A plastic spray tank, 108 kg when full, rests on this part in a robot's tool frame. From the tank's centre, two 40 mm slotted rails run lengthwise at ±265 mm, with 530 mm free between the uprights at their ends; they take M6 screws in their upper slots. The tank's flat base is about 320 mm long and 300 mm across. A sump 140 mm square, with 30 mm corner radii and a 6 mm fillet at its root, hangs 30 mm below the base at the centre and must stay reachable from underneath. Water and spray chemicals will run over everything. One is needed per tool, 20 a year.

The plate spans 490 mm between the rails. With 1060 N on the middle 300 mm, the moment is 530 × (245 - 75) = 90 N·m. Across the sump's opening 288 mm of width remains.

In 5 mm 5052 aluminium that gives 75 MPa. In 3 mm it would be 208 MPa, past the yield of about 190. The 5 mm plate still sags about 9 mm under a full tank, which the plastic follows.

It is a flat laser-cut piece, 440 x 568 mm, so it lies between the uprights and ends 1 mm inside the rails' outer faces. The opening is 152 mm square with 36 mm corners. Its 6 mm gap clears the fillet, and its edge keeps the tank from sliding. Four 6.6 mm holes take the screws. The aluminium stays bare.

The model, in CadQuery:

```python
"""Tank floor."""

import cadquery as cq

BOTH = (-1, 1)
CLEAR = {3: 3.4, 4: 4.5, 5: 5.5, 6: 6.6, 8: 9, 10: 11, 12: 13.5}
BAR = 40
SIDE_Y = 265
FACE_Y = SIDE_Y + BAR / 2
SUMP = 140
TANK_FLOOR_T = 5
FLOOR_SCREWS = [(i * 190, j * SIDE_Y) for i in BOTH for j in BOTH]

opening = (
    cq.Workplane("XY")
    .rect(SUMP + 12, SUMP + 12)
    .extrude(TANK_FLOOR_T)
    .edges("|Z")
    .fillet(36)
)

floor = (
    cq.Workplane("XY")
    .rect(440, 2 * FACE_Y - 2)
    .extrude(TANK_FLOOR_T)
    .edges("|Z")
    .fillet(6)
    .cut(opening)
    .cut(
        cq.Workplane("XY")
        .pushPoints(FLOOR_SCREWS)
        .circle(CLEAR[6] / 2)
        .extrude(TANK_FLOOR_T)
    )
)

result = floor
```
